Inside a tube of 35.6 mm bore, a long coil spring needs a footing and a limit. Three dimples in the tube's wall stand 1.3 mm inward and can carry the part; the level at which its underside rests on them is the datum.

The spring is 28.8 mm outside and 25.4 mm inside, presses 16.5 to 67 N, and goes solid at about 23 mm. It pushes up a sliding plate whose centre, 21 mm across, sits 2 mm lower than the face the spring bears on. At home that centre is 148.7 mm above the datum. A user pulls the plate down by a 6 mm rod on the axis; it must travel 125 mm and then stop firmly, before the spring is solid. A locking mechanism fills the space below the datum. Build rate is 50,000 a year.

The stop must stand 148.7 - 125 = 23.7 mm above the datum, so I draw the part as a tall hat. The sliding plate's centre lands on its crown, and the hand's pull goes down the hat's wall instead of through the spring.

The flange is 35.2 mm across, enough to rest on all three dimples while still sliding down the bore, and 1.2 mm thick. With the plate on its stop the spring has 23.7 + 2 - 1.2 = 24.5 mm, about 1.5 mm more than solid. That reserve is small, but a taller hat would cost travel.

The hat is 21 mm across, so it stands inside the spring with 2.2 mm a side. A 6.4 mm hole in the crown steadies the rod.

DC01 sheet draws this deep in three steps with one anneal; the radii are generous for that. The hole is pierced last, and the part is zinc plated.

The part in CadQuery (millimetres):

```python
"""Spring guide."""

import cadquery as cq
import math

SHEET = 1.5
THIN = 1  # sheet of the washers
BARREL_D = 38
WALL = 1.2
DIMPLE_Z, DIMPLE_R, DIMPLE_IN = -151, 3, 1.3
ROD_D = 6
ROD_TOP = 11
ROD_HEAD = (10, 2.5)
ROD_HOLE, TRAVEL = ROD_D + 0.4, 125  # the follower draws back behind the grease of a full 3 oz cartridge, 130 long
CUP_BASE = 4
BACKING = dict(outer=29.5, top=21, high=2, hole=ROD_HOLE)  # enters the 30.5 to 33.5 bore of a 3 oz cartridge
GUIDE_D, GUIDE_FLANGE, GUIDE_R = 21, 35.2, 2.4
WASHER_Z = ROD_TOP - ROD_HEAD[1] - SHEET
BACKING_Z = WASHER_Z - CUP_BASE
DIMPLE_AT = BARREL_D / 2 - WALL + DIMPLE_R - DIMPLE_IN
GUIDE_Z = DIMPLE_Z + math.sqrt(DIMPLE_R**2 - (DIMPLE_AT - GUIDE_FLANGE / 2) ** 2)
GUIDE_H = BACKING_Z - THIN - BACKING["high"] - TRAVEL - GUIDE_Z

r, hole = GUIDE_D / 2, ROD_HOLE / 2
inner_r, top_r = GUIDE_R + WALL, GUIDE_R + 2 * WALL

result = (
    cq.Workplane("XZ")
    .moveTo(hole, GUIDE_H)
    .lineTo(r - top_r, GUIDE_H)
    .tangentArcPoint((r, GUIDE_H - top_r), relative=False)
    .lineTo(r, WALL + GUIDE_R)
    .tangentArcPoint((r + GUIDE_R, WALL), relative=False)
    .lineTo(GUIDE_FLANGE / 2, WALL)
    .lineTo(GUIDE_FLANGE / 2, 0)
    .lineTo(r - WALL + inner_r, 0)
    .tangentArcPoint((r - WALL, inner_r), relative=False)
    .lineTo(r - WALL, GUIDE_H - WALL - inner_r)
    .tangentArcPoint((r - WALL - inner_r, GUIDE_H - WALL), relative=False)
    .lineTo(hole, GUIDE_H - WALL)
    .close()
    .revolve(360, (0, 0, 0), (0, 1, 0))
)
```
